When the wand of a hand blender is pushed on, this part must find the motor's coupling blind, then pass 0.4 N m at up to 13,000 rpm while the two shafts lie a few tenths of a millimetre out of line. It sits on a knurled brass hub, 7.8 mm across and 10 mm long with a groove 2 mm wide and 6.8 mm across at mid-length, that is pressed on the wand's shaft. From the hub's lower end, the motor's glass-filled nylon coupling has its tip at 13 mm and the root of its six pointed teeth at 23 mm; they are 23 degrees wide and reach from 4.3 to 6.2 mm radius, and from 12 mm up a fixed bore of 20.3 mm surrounds everything. It gets wet in washing; 150,000 a year.

Acetal runs dry against glass-filled nylon and takes up little water, so the coupling is injection moulded from it, straight over the brass hub. The plastic fills knurl and groove, which hold it against turning and pulling off.

Above the hub a 1.5 mm floor closes the shaft's end, and a socket with a 1.8 mm wall rises to 22 mm, 1 mm short of the other teeth's roots. At 17.6 mm outside it clears the fixed bore.

Six inner teeth, also 23 degrees wide, leave 7 degrees free on each side. Pointed ends on both sets steer them into mesh. The flanks are radial and bear flat. About 0.6 mm of radial play lets the shafts lie out of line.

Each tooth carries 0.4 / (6 x 0.00555) = 12 N on about 6.5 mm² of flank, or 1.8 MPa. Even one tooth alone would see only 11 MPa.

The part in CadQuery (millimetres):

```python
"""Driven coupling."""

import math
import cadquery as cq

TEETH, TOOTH_ARC, ROOT_R, TOOTH_R, TOOTH_PLAY = 6, 23, 4.3, 6.2, 0.6
DRIVEN_H = 22
HUB_D, HUB_L, HUB_GROOVE_D, HUB_GROOVE_W = 7.8, 10, 6.8, 2


def turned(corners):
    """A section revolved about z."""
    return cq.Workplane("XZ").polyline(corners).close().revolve(360, (0, 0, 0), (0, 1, 0))


def rim(body, radius):
    """The circular edge of a turned body that has this radius."""
    return body.edges().filter(lambda e: e.geomType() == "CIRCLE" and abs(e.radius() - radius) < 1e-3)


def pointed_teeth(inner, outer, height):
    """Coupling teeth that stand on z = 0 and end in a point. Their flanks are radial, and so bear flat on each other."""
    slope = math.tan(math.radians(TOOTH_ARC / 2))
    point = (
        cq.Workplane("YZ")
        .polyline([(-2, 0), (2, 0), (2, height - 4), (0.25, height), (-0.25, height), (-2, height - 4)])
        .close()
        .extrude(outer)
    )
    tooth = (
        cq.Workplane("XY")
        .polyline([(inner, -inner * slope), (outer, -outer * slope), (outer, outer * slope), (inner, inner * slope)])
        .close()
        .extrude(height + 1, taper=0.6)  # the point trims the excess height
        .intersect(point)
    )
    teeth = tooth
    for k in range(1, TEETH):
        teeth = teeth.union(tooth.rotate((0, 0, 0), (0, 0, 1), k * 360 / TEETH))
    return teeth


def hub_room():  # the hub is knurled, moulded into each coupling and pressed on its shaft's knurl
    r, low, high = HUB_D / 2, (HUB_L - HUB_GROOVE_W) / 2, (HUB_L + HUB_GROOVE_W) / 2
    return turned([(0, 0), (r, 0), (r, low), (HUB_GROOVE_D / 2, low), (HUB_GROOVE_D / 2, high), (r, high), (r, HUB_L), (0, HUB_L)])


floor, bore = HUB_L + 1.5, TOOTH_R + TOOTH_PLAY
teeth = (
    pointed_teeth(ROOT_R, bore + 0.5, DRIVEN_H - floor)
    .rotate((0, 0, 0), (0, 0, 1), 180 / TEETH)
    .translate((0, 0, floor))
    .cut(cq.Workplane(obj=cq.Solid.makeCone(ROOT_R + TOOTH_PLAY - 0.25, ROOT_R + TOOTH_PLAY + 0.05, DRIVEN_H)))
)

neck_r, shoulder_r = HUB_D / 2 + 2.15, bore + 1.8
coupling = turned([(0, 0), (HUB_D / 2 + 2, 0), (neck_r, floor - 2), (shoulder_r, floor - 2), (bore + 2, DRIVEN_H), (bore + 0.15, DRIVEN_H), (bore, floor), (0, floor)])
coupling = rim(coupling, neck_r).fillet(0.5)
coupling = rim(coupling, shoulder_r).fillet(1)

result = coupling.cut(hub_room()).union(teeth)
```
